- Holds a motion sensor just behind the shirt of a dressed figure, so that it looks out through a hole in the cloth.
- Datum: the point where the sensor's axis meets the front face of this part.
- The sensor has a 10 mm threaded body and a 14 mm shoulder behind. A hexagon nut, 16 mm across flats, clamps it from the front. The sensor's tip stands 10.5 mm in front of the datum.
- The support is a 19 mm steel tube. Its axis passes 64 mm to one side of the sensor's axis and 98 mm behind the datum, at 68° to that axis.
- Someone may push the sensor sideways with 12 N.
- Hidden by clothes, sometimes damp. 10,000 a year.

The sensor and its tube are apart both sideways and in depth, which a flat strip with two bends can bridge. I blank it from 2 mm DC01 sheet, 20 mm wide, with the hole pierced in the same stroke, and bend it twice by 45°.

The front end is round and has a 10.5 mm hole. The flat runs 20 mm from the hole's centre to the first bend's corner, so the nut, 18.5 mm over its corners, sits wholly on flat metal. After the slanting part the strip runs straight back beside the tube and touches its flank, where it is welded. It ends 113 mm behind the datum, 15 mm past the tube's axis, which leaves room for the weld.

A 12 N sideways push on the sensor's tip bends the strip the weak way: 12 × (98 + 10.5) / 13.3 mm³ = 98 MPa, below the steel's yield of at least 140 MPa. The two rear corners are rounded. Bare DC01 rusts in the damp, so the arm is painted together with the tube after welding.

The part in CadQuery (millimetres):

```python
"""Sensor arm."""

import cadquery as cq

BODY_X = -15  # the tube's axis, across the figure
POLE_D = 19
SENSOR_AT = (49, -208, 1161)
SENSOR_HOLE_D = 10.5
SENSOR_ARM_W, SENSOR_ARM_T, SENSOR_ARM_L, SENSOR_ARM_FACE, SENSOR_ARM_BEND = 20, 2, 112, 20, 3  # a strip from the tube carries the sensor
SENSOR_ARM_X = BODY_X + (POLE_D + SENSOR_ARM_T) / 2 - SENSOR_AT[0]
SENSOR_ARM = [(x, 0, z - SENSOR_ARM_T / 2) for x, z in ((0, 0), (-SENSOR_ARM_FACE, 0), (SENSOR_ARM_X, SENSOR_ARM_X + SENSOR_ARM_FACE), (SENSOR_ARM_X, -SENSOR_ARM_L))]  # the middle of the strip

path = cq.Wire.makePolygon([cq.Vector(*p) for p in SENSOR_ARM]).fillet(SENSOR_ARM_BEND)

arm = (
    cq.Workplane(cq.Plane(origin=SENSOR_ARM[0], xDir=(0, 1, 0), normal=(-1, 0, 0)))
    .rect(SENSOR_ARM_W, SENSOR_ARM_T)
    .sweep(path)
    .union(cq.Workplane("XY").circle(SENSOR_ARM_W / 2).extrude(-SENSOR_ARM_T))
)
arm = arm.edges("|X").edges("<Z").fillet(SENSOR_ARM_BEND)
arm = arm.cut(cq.Workplane("XY").circle(SENSOR_HOLE_D / 2).extrude(-SENSOR_ARM_T))

result = arm
```
